- Hangs a drone's camera gimbal on rubber dampers, which keep the rotors' shake out of the picture.
- Datum: the gimbal's pan axis, x forward.
- Dampers: four, necks 4 mm across, at (±11, ±18). They stand on a roof 6.8 mm below this part.
- The roof has a 24 mm hole about the axis, through which the pan motor hangs. If the dampers tear, the camera must not fall through.
- Motor: 20 mm across, M2 threads at (0, ±6), 4.2 mm deep, for M2 × 6 screws. Its leads come up through the axis in a grommet for a 5.5 mm hole.
- Hanging mass about 150 g; a hard landing gives 3 g.
- 4,000 a year, light weight wanted.

It needs to be flat, stiff and light, with seven holes in the right places. That is a laser-cut piece of 2.5 mm aluminium 5052; no bend and no tool.

At 31 × 45 mm it holds all four dampers with about 2.4 mm of metal beside their 4.1 mm holes. It is also far larger than the 24 mm hole, so it catches on the roof if the rubber fails.

The thickness leaves 3.5 mm of an M2 × 6 screw in the motor's 4.2 mm thread.

Load is small: 0.15 × 3 × 9.81 = 4.4 N over four dampers. So a notch 11 mm wide and 9.5 mm deep comes out of each short side between the dampers, which saves 1.3 g and leaves arms 10 mm wide. Corners are rounded.

The part in CadQuery (millimetres):

```python
"""Damping plate."""

import cadquery as cq

SIDES = (1, -1)
CORNERS = ((1, 1), (-1, 1), (-1, -1), (1, -1))

GIMBAL_T = 2.5
STATOR_SCREWS = [(0, s * 6) for s in SIDES]
LEAD_HOLE = 5.5  # for the bushes round the gimbal's leads
DAMPERS = [(sx * 11, sy * 18) for sx, sy in CORNERS]  # the plate stands on them above the bay's roof, and can't fall through it


def slab(w, h, t, r):
    """A pad or pocket with corners r: w by h, t thick."""
    return cq.Workplane("XY").rect(w, h).extrude(t).edges("|Z").fillet(r)


plate = slab(31, 45, GIMBAL_T, 4.5)
for s in SIDES:
    plate = plate.cut(slab(11, 24, GIMBAL_T, 4).translate((0, s * 25, 0)))

plate = (
    plate
    .faces(">Z").workplane(origin=(0, 0, 0)).pushPoints(DAMPERS).hole(4.1)
    .faces(">Z").workplane(origin=(0, 0, 0)).pushPoints(STATOR_SCREWS).hole(2.5)
    .faces(">Z").workplane(origin=(0, 0, 0)).hole(LEAD_HOLE)
)

result = plate
```
